Service hatches on an indoor robot are taken off by hand once their screws are out. The foot of each grips a plate's edge like a fork, so the hatch must be drawn 19 mm straight out before it can be lifted. Each hatch weighs about 1.3 kg and has two openings for the fingers. This part lines one opening.

- The opening is 20.4 wide and 38.4 mm high, with 3 mm corners, in painted steel sheet 1.5 mm thick.
- It must cover the cut edge and close the opening against dust and against fingers reaching live parts.
- Fingertips must find a hold for drawing the hatch out and for lifting it; allow for a careless tug of 50 N.
- It may stand at most 2 mm proud, since people brush past.
- Behind the sheet's outer face 25 mm are free.
- No screws may show.
- 480 a year.

A closed pocket with a thin rim and a lip to pull on does all of this in one piece. At 480 a year a mould would not pay, so it is printed in PA12 powder and dyed black.

The body is 20 × 38 mm and goes into the opening with 0.2 mm of play on each side. Walls and floor are 1.5 mm, which leaves a pocket 17 wide, 35 high and 19.7 deep for the fingertips. They lift against its upper wall and the lip. For drawing the hatch out, walls that ran straight out would give them only friction and nothing to hook behind, so the upper edge of the pocket's mouth has a lip that reaches 4 mm down and is 2.5 mm thick. Behind it 17 mm are left for a bent fingertip; a body 14 mm deep would leave only 11. A 50 N tug at the lip's edge bends its root with 50 × 4 / (17 × 2.5² / 6) = 11 MPa, against some 45 that printed PA12 bears. The grip is bonded in with its lip at the top.

The rim is 26 × 44 mm and 1.2 thick. It covers the cut edge by 2.8 mm all round and gives about 350 mm² for the bond to the sheet. A 50 N tug puts 0.14 MPa on that bond if it spreads evenly. On the lip it pulls about 15 mm above the rim's middle, and puts some 0.35 MPa on the bond's upper edge, still little for a structural glue. The body ends 20 mm behind the sheet's outer face, within the 25 mm that are free.

The part in FreeCAD (millimetres):

```python
"""Hatch grip."""

import FreeCAD as App
import Part
from FreeCAD import Vector

GRIP_W = 24
GRIP_H = 42
GRIP_LIP = 4  # how far the lip reaches down over the pocket


def rounded_box(w, h, r, z0, z1, y=0):
    box = Part.makeBox(w, h, z1 - z0, Vector(-w / 2, y - h / 2, z0))
    uprights = [e for e in box.Edges if abs(e.CenterOfMass.z - (z0 + z1) / 2) < 1e-4]
    return box.makeFillet(r, uprights)


def make_hatch_grip():
    """y is up. Fingertips draw the hatch out by the lip at the top of the pocket's mouth."""
    flange = rounded_box(GRIP_W + 2, GRIP_H + 2, 5, 0, 1.2)
    body = rounded_box(GRIP_W - 4, GRIP_H - 4, 3, -20, 0)
    # the mouth, under the lip
    mouth = rounded_box(GRIP_W - 7, GRIP_H - 7 - GRIP_LIP, 1.5, -1.3, 1.2, y=-GRIP_LIP / 2)
    # the pocket behind it
    pocket = rounded_box(GRIP_W - 7, GRIP_H - 7, 1.5, -18.5, -1.3)
    return flange.fuse(body).cut(mouth).cut(pocket).removeSplitter()


result = make_hatch_grip()
Part.show(result)
```
